The heated chamber of a laboratory vacuum drying oven needs its roof, floor and side walls. Distances run rearward from the front face of its sealing flange.

- Outside, it fits 458.2 mm square openings with 36.1 mm corner radii in the flange (0 to 8 mm) and two stiffening hoops (149 to 157 and 294 to 302 mm).
- A flat plate closes the rear at 438 mm.
- A seal grips it ahead of the flange. The door's glass comes as near as 14 mm ahead.
- Shelves 444 wide and 435 mm deep, resting against the rear plate, run between 1.5 mm thick rails on the side walls, with at least 1 mm play a side.
- The lowest rail needs flat wall down to 192.5 mm below the axis.
- Heat spreaders wrap two bands of the outside, but stop 10 mm either side of the roof's centre line.
- Volume: at least 80 litres.
- Full vacuum, 101 kPa; 200 °C; 70% ethanol.
- 300 a year.

The wall is squeezed between two limits: the openings outside and the shelves inside. At 458 mm outside, a 4 mm wall leaves a 450 mm bore and 1.5 mm play beside each shelf. A 5 mm wall would leave 0.5 mm.

The longest bare stretch, from flange to first hoop, is 141 mm. As a clamped strip it sees 0.101 x 141² / (2 x 4²) = 63 MPa. At 3 mm that becomes 112 MPa, before the corners add theirs.

The shell is 447 mm long. It stands 9 mm ahead of the flange to hold the seal, still 5 mm clear of the glass, and encloses 0.45 x 0.45 x 0.447 m = 90 litres.

It is 304 sheet, laser cut and rolled at the corners, which stands the heat and the ethanol. The 32 mm inside radius leaves the side walls flat to 193 mm below the axis, just enough for the lowest rail. The one seam runs along the middle of the roof, in the gap between the heat spreaders. Its bead is ground flush outside, as the flange and hoops leave only 0.1 mm a side. Passivating follows welding.

The model, in build123d:

```python
"""Chamber. y runs rearward along its axis; the sealing flange's front face is at y = 87."""

from build123d import *

BORE = 450
CORNER = 32
WALL = 4
SKIN = BORE / 2 + WALL
LIP_Y = 78
END_Y = 525
CUT = Mode.SUBTRACT


def front(y):
    """A sketch plane in x and z that looks at the user."""
    return Plane.XZ.offset(-y)


def mouth(beyond, mode=Mode.ADD):
    """The chamber's outside outline, grown by `beyond`."""
    RectangleRounded(2 * (SKIN + beyond), 2 * (SKIN + beyond), CORNER + WALL + beyond, mode=mode)


with BuildPart() as shell:
    with BuildSketch(front(END_Y)):
        mouth(0)
        mouth(-WALL, CUT)
    extrude(amount=END_Y - LIP_Y)

result = shell.part
```
